- Carries the two folding blades of a drone's propeller on its motor. Six per drone, 1,500 a year.
- Datum: the shaft axis, z = 0 on the motor's boss.
- Motor: 36 mm boss with a 10 mm pilot and four M4 threads on a 25 mm circle.
- Blades: pivots 47 mm either side of the shaft, on 8 mm shoulder bolts. Each root is 9 mm thick, rounded to a 12 mm radius about its pivot, with a 1.6 mm washer above and below.
- A separate 4 mm plate with the same holes closes the hub from above and takes half the pull.
- Stowed, a blade lies up to 101° from its flying position, either way.
- At 4,000 rpm each 0.12 kg blade, its centre of mass 206 mm from the shaft, pulls outward.

Blade pull rules the design: 0.12 kg × 0.206 m × (419 rad/s)² = 4.3 kN, half of it on this piece. Beside the 8.1 mm pivot hole, a 4 mm plate 22 mm wide has 56 mm² left, so it sees 39 MPa. Blades pull for the whole flight and vary with every throttle change, so I want that margin, and 7075 for fatigue.

The piece is milled from flat bar, with pilot and pivot holes bored in one set-up, because any offset between them shakes the arm.

A block rises 12.2 mm between the blades, exactly root plus two washers. The hub screws clamp the upper plate hard onto it without pinching the blades. The block ends 17 mm from the shaft, 18 mm short of the blade roots, so the blades swing past 120° before they touch it.

The outline tapers from 36 mm at the boss to 22 mm at the pivots, which sheds mass.

The part in build123d (millimetres):

```python
"""Hub yoke."""

import math
from build123d import *

UP = (0, 0, 1)
BOTH = (1, -1)
STANDING = (Align.CENTER, Align.CENTER, Align.MIN)
CUT = Mode.SUBTRACT


def sin(a):
    return math.sin(math.radians(a))


def cos(a):
    return math.cos(math.radians(a))


HUB_SCREWS = [(12.5 * cos(a), 12.5 * sin(a)) for a in (45, 135, 225, 315)]  # four M4 on 25
PIVOT_R, HUB_D, HUB_END_D, HUB_T, HUB_PILOT, HUB_HOLE = 47, 36, 22, 4, 10, 4.3
BLADE_T, BLADE_WASHER, PIVOT_HOLE = 9, 1.6, 8.1
HUB_GAP = BLADE_T + 2 * BLADE_WASHER


def hub_outline():
    big, small = HUB_D / 2, HUB_END_D / 2
    lean = math.degrees(math.asin((big - small) / PIVOT_R))
    a, b = (big * cos(lean), big * sin(lean)), (small * cos(lean), PIVOT_R + small * sin(lean))
    with BuildSketch() as s:
        with BuildLine():
            for k in BOTH:
                ThreePointArc((k * a[0], -k * a[1]), (k * big, 0), (k * a[0], k * a[1]))
                Line((k * a[0], k * a[1]), (k * b[0], k * b[1]))
                ThreePointArc((k * b[0], k * b[1]), (0, k * (PIVOT_R + small)), (-k * b[0], k * b[1]))
                Line((-k * b[0], k * b[1]), (-k * a[0], k * a[1]))
        make_face()
    return s.sketch


YOKE_BLOCK = 17  # half length of the block between the blades
block_h = HUB_GAP
pilot = HUB_PILOT

with BuildPart() as p:
    extrude(hub_outline(), HUB_T + block_h, dir=UP)
    if block_h:
        with Locations(*[(0, s * (YOKE_BLOCK + 30), HUB_T) for s in BOTH]):
            Box(60, 60, 20, align=STANDING, mode=CUT)
    Hole(pilot / 2)
    with Locations(*HUB_SCREWS):
        Hole(HUB_HOLE / 2)
    with Locations((0, PIVOT_R), (0, -PIVOT_R)):
        Hole(PIVOT_HOLE / 2)

result = p.part
```
